This tab hangs a ladder lock from the lower edge of a back panel; a strap from the waist belt pulls the lock down with up to 200 N. Taking the panel's lower edge as datum, the lock's bar lies 14 mm below it. The bar is 4 mm thick, in a slot 26 mm wide. The panel's skin is 1.5 mm thick. On its inner side a polyester patch, 35 mm wide, reaches from 3 to 43 mm above the edge and is there to be sewn through; foam begins at 45 mm. The lock must be able to swing on the tab. Ten are needed a year, for use against clothing, with sweat and washing.

What decides this part is the seam, since 25 mm polyester webbing of 1.5 mm hardly feels the load: two plies carry 200/(2 × 25 × 1.5) = 2.7 MPa. The webbing turns round the lock's bar and both ends go up behind the patch.

The plies come together 10 mm above the bar, which leaves an eye in which the lock can swing. The long ply ends 40 mm above the panel's edge, inside the patch and clear of the foam, and the short one at 36 mm. Three bar tacks at 12, 22 and 32 mm therefore pass through both plies, and each takes about 67 N. The tab is one straight cut of about 113 mm, so it needs no tooling.

CAD program (build123d, mm):

```python
"""Lock tab. x points outward from the belt's inner face, and y up from the belt's middle: the panel's lower edge lies at y = 138, and the lock's bar at y = 124."""

import math
from build123d import *

WAIST_Z = 130  # the belt's middle over the vest's hem; all other heights count from it
WEB_W = 25
WEB_T = 1.5
CLOTH_T = 1
PLY = WEB_T + 0.1  # from one layer of a sewn lap to the next
BAR_R = 2
WRAP_R = BAR_R + WEB_T / 2
EYE_L = 10  # from a bar to the lap that closes the webbing round it
SLOT_PLAY = 1  # a slot is this much wider than its webbing
BELT_BACK_Y = -113
BACK_FLAT, RING_FLAT, HIP_FLAT, FLANK_FLAT = 42, 30, 56, 10
BACK_ARC, HIP_ARC, FLANK_ARC = (22, 60), (46, 78), (36, 45)
FRONT_RING_RUN = 260
PANEL_Y, PANEL_Z, PANEL_H = -179, 138, 290
SKIN_T = 1.5
SPINE_FLAT, WRAP_AROUND_R = 15, 120
CORNER_S, CORNER_HEADING, CORNER_TURN, CORNER_R = 88, 38, 28, 42
FASTENER_T = 1.5  # hook and loop, closed
PATCH_H = 40
LOCK_Z = 124
LOCK_TILT = 15
TAB_LAP = 40
TAPE_LAYER = (0.05, 0.6)


def arc(turn, radius):
    return math.radians(abs(turn)) * radius, turn


def stepped(length, turn):
    if not turn:
        return Pos(length, 0)
    side = length / math.radians(turn)
    return Pos(0, side) * Rot(0, 0, turn) * Pos(0, -side)


def run_of(steps):
    return sum(length for length, _ in steps)


def first(steps, run):
    """The steps up to that run."""
    taken = []
    for length, turn in steps:
        if run > 1e-6:
            taken.append((min(length, run), turn * min(1, run / length)))
        run -= length
    return taken


def station(course, run):
    place, steps = course
    for step in first(steps, run):
        place = place * stepped(*step)
    return place


def both_ways(steps, y=0):
    """The course that runs through these steps to either side of (0, y)."""
    end = station((Pos(0, y), steps), run_of(steps))
    (length, turn), rest = steps[0], steps[1:]
    return Location((-end.position.X, end.position.Y, 0), (0, 0, -sum(t for _, t in steps))), [*rest[::-1], (2 * length, 2 * turn), *rest]


def reeved(*bars):
    """The course of a strap round bars (x, y, radius): positive turns left, and the two ends have radius 0."""
    runs = []
    for (x0, y0, r0), (x1, y1, r1) in zip(bars, bars[1:]):
        span = math.hypot(x1 - x0, y1 - y0)
        runs.append((math.sqrt(span**2 - (r1 - r0) ** 2), math.degrees(math.atan2(y1 - y0, x1 - x0) - math.asin((r1 - r0) / span))))
    steps = [(runs[0][0], 0)]
    for (_, before), (length, after), (_, _, r) in zip(runs, runs[1:], bars[1:]):
        steps += [arc(math.copysign((after - before) * math.copysign(1, r) % 360, r), abs(r)), (length, 0)]
    return Location((*bars[0][:2], 0), (0, 0, runs[0][1])), steps


def sewn_eye(place, lap, radius=WRAP_R):
    """The first bars of a strap that turns round a bar at place and leaves along its x; its end is lapped on it and sewn."""
    ply = PLY - radius
    return [(*flat_xy(place * Pos(EYE_L + lap, ply)), 0), (*flat_xy(place * Pos(EYE_L, ply + 2 * WRAP_R)), -2 * WRAP_R), (*flat_xy(place), radius)]


def strip(course, near, far):
    """The section of a layer that lies from near to far on the right of a course."""
    with BuildSketch() as section:
        with BuildLine():
            ends = []
            for offset in (near, far):
                here, side = course[0], Pos(0, -offset)
                for length, turn in course[1]:
                    a, mid, b = ((here * stepped(length * f, turn * f) * side).position for f in (0, 0.5, 1))
                    ThreePointArc(a, mid, b) if turn else Line(a, b)
                    here = here * stepped(length, turn)
                ends.append(((course[0] * side).position, b))
            for a, b in zip(*ends):
                Line(a, b)
        make_face()
    return section.sketch


def fold_frame(fold):
    return Location((*fold[:2], 0), (0, 0, fold[2]))


def fold_width(fold):
    return arc(*fold[3:])[0]


def folded(fold, share=1):
    side, frame = math.copysign(fold[4], fold[3]), fold_frame(fold)
    return frame * Pos(0, 0, side) * Rot(0, -fold[3] * share, 0) * Pos(-fold_width(fold) * share, 0, -side) * frame.inverse()


def fold_share(fold, x, y):
    """How far through the fold a point of the flat lies, from 0 to 1."""
    return min(max((fold_frame(fold).inverse() * Pos(x, y)).position.X / fold_width(fold), 0), 1)


def draped_place(folds, x, y):
    place = Location()
    for fold in folds:
        place = place * folded(fold, fold_share(fold, x, y))
    return place * Pos(x, y)


def flat_xy(place):
    return place.position.X, place.position.Y


WAIST = Pos(0, 0, WAIST_Z)
UPRIGHT = Plane((0, 0, 0), x_dir=(0, -1, 0), z_dir=(-1, 0, 0)).location  # at a station of the belt: x outward, y up
SIDES = (1, -1)  # right, left
BELT_REAR = [(BACK_FLAT, 0), arc(*BACK_ARC), (RING_FLAT, 0), arc(*HIP_ARC), (HIP_FLAT, 0), arc(*FLANK_ARC), (FLANK_FLAT, 0)]
FRONT_RUN = run_of(BELT_REAR)
FRONT_TURN = 180 - BACK_ARC[0] - HIP_ARC[0] - FLANK_ARC[0]
FRONT_R = station((Location(), BELT_REAR), FRONT_RUN).position.X / math.sin(math.radians(FRONT_TURN))
BELT_HALF = [*BELT_REAR, arc(FRONT_TURN, FRONT_R)]
GIRTH = 2 * run_of(BELT_HALF)
WAISTLINE = both_ways(BELT_HALF, BELT_BACK_Y)
RING_RUN = run_of(BELT_REAR[:2]) + (WEB_W + SLOT_PLAY) / 2


def on_belt(run, out=0):
    """The station so far from the spine, positive to the right: x along the belt, y toward the body."""
    return station(WAISTLINE, GIRTH / 2 + run) * Pos(0, -out)


REAR_STATIONS, FRONT_STATIONS = ([WAIST * on_belt(side * run) * UPRIGHT for side in SIDES] for run in (RING_RUN, FRONT_RING_RUN))
PANEL = WAIST * Plane((0, PANEL_Y - TAPE_LAYER[1] - FASTENER_T, PANEL_Z), x_dir=(1, 0, 0), z_dir=(0, -1, 0)).location  # on the panel: x across, y up from its lower edge, z outward from the middle of the skin
PATCH_IN = -SKIN_T / 2 - CLOTH_T


def panel_folds(side=1):
    """The panel wraps round the ribs, and its upper corner lies forward over the shoulder blade."""
    return [(side * SPINE_FLAT, 0, 90 - side * 90, -BACK_ARC[0], WRAP_AROUND_R), (side * CORNER_S, PANEL_H, 90 - side * (90 - CORNER_HEADING), -CORNER_TURN, CORNER_R)]


def on_panel(s, h, depth=0):
    return PANEL * draped_place(panel_folds(math.copysign(1, s)), s, h) * Pos(0, 0, depth)


FLAP_S = SPINE_FLAT + fold_width(panel_folds()[0])
FLAP = (REAR_STATIONS[0].inverse() * on_panel(FLAP_S, 0)).position
LINK_X = FLAP.X + PATCH_IN - WEB_T / 2
LOCK = Pos(LINK_X - WRAP_R, LOCK_Z) * Rot(0, 0, -LOCK_TILT)
LOCK_TAB = reeved(*sewn_eye(Pos(LOCK.position) * Rot(0, 0, 90), TAB_LAP), (LINK_X, PANEL_Z + PATCH_H, 0))  # below the foam, bar-tacked through patch and skin
course = LOCK_TAB
width = WEB_W
near = -WEB_T / 2
far = WEB_T / 2

with BuildPart() as webbing:
    extrude(strip(course, near, far), amount=width / 2, both=True)

result = webbing.part
```
